Please design the wheel body for a robot's drive: 80 a year, for dry indoor floors.

Datum: the face of the 26 mm spacer ring on the axle that the hub rests against, outward positive. Beyond it the axle is 20 mm across and 23.5 mm long, with a 6 × 6 × 20 mm key and an M8 thread in its end. A screw and a 30 mm washer clamp the hub there. We buy the tyre as a polyurethane band, 160 mm outside, 140 mm inside and 40 mm wide, which is glued on. Its middle must lie at −11 mm, close to the outer axle bearing.

The bearing housing fills the space behind: 54 mm across up to −2 mm, and 84 mm across from −28 mm inward, with screw heads up to −23 mm on a 70 mm circle. The arm's face is at −36 mm. The wheel carries up to 450 N and turns with 15 N m at peak.

The tyre's middle lies 11 mm inboard of the hub's seat, so the wheel has to be a dish that reaches back over the bearing housing. I turn it from 6061 bar: rim, dish and bore in one chucking keep the tyre running true.

The rim is 140 mm across, 40 mm wide and 5 mm thick. It runs from −31 to +9 mm, which leaves 5 mm to the arm, and its 130 mm inside clears the housing and screw heads. The web is 9 mm thick. Six 24 mm holes in it save about 66 g.

The hub is 24 mm long, 0.5 mm more than the axle's end, so the washer presses on the hub and not on the axle. It tapers into the web. The keyway is broached 2.8 mm deep. At 15 N m the key pushes with 1,500 N on about 35 mm², or 43 MPa, which the aluminium carries.

The model, in OpenSCAD:

```openscad
// Drive wheel. Dished, so that the tread stands over the outer bearing; z = 0 is the hub's inner face.

$fn = 192;

WHEEL_D = 160;
WHEEL_W = 40;
WHEEL_X = 240;
TREAD = 10;
ARM_X = 195;
ARM_T = 40;
BEARING_BORE = 20;
BEARING_W = 12;
BEARING_GAP = 16;
HOUSING_L = 34;
HOUSING_LIP = 2;
BEARINGS_L = 2 * BEARING_W + BEARING_GAP;
SHOULDER = HOUSING_L - HOUSING_LIP - BEARINGS_L;  // of the axle, from the arm's outer face
HUB_SPACER = 4;
HUB_L = 24;
HUB_D = 38;
RIM_T = 5;
HUB_FLARE = 4;
WEB_HOLE = 24;
WEB_CIRCLE = 88;
WHEEL_KEY = [6, 20, 3.5, 2.8];

LEAD_IN = 0.5;
RIM_D = WHEEL_D - 2 * TREAD;
RIM_INNER = WHEEL_X - WHEEL_W / 2 - (ARM_X + ARM_T / 2 + SHOULDER + BEARINGS_L + HUB_SPACER);  // from the hub's inner face
RIM_OUTER = RIM_INNER + WHEEL_W;

bore = BEARING_BORE / 2;
rim = RIM_D / 2;
hub = HUB_D / 2;
c = LEAD_IN;
eps = 0.01;

module wheel_blank() {
    rotate_extrude()
        polygon([
            [bore, c],
            [bore + c, 0],
            [rim - RIM_T, 0],
            [rim - RIM_T, RIM_INNER],
            [rim - c, RIM_INNER],
            [rim, RIM_INNER + c],
            [rim, RIM_OUTER],
            [hub + HUB_FLARE, RIM_OUTER],
            [hub, HUB_L],
            [bore, HUB_L]
        ]);
}

module keyway() {
    translate([0, -WHEEL_KEY[0] / 2, -eps])
        cube([bore + WHEEL_KEY[3], WHEEL_KEY[0], HUB_L + 2 * eps]);
}

module web_holes() {
    for (angle = [0 : 60 : 300])
        rotate([0, 0, angle])
            translate([WEB_CIRCLE / 2, 0, -eps])
                cylinder(d = WEB_HOLE, h = RIM_OUTER + 2 * eps);
}

difference() {
    wheel_blank();
    keyway();
    web_holes();
}
```
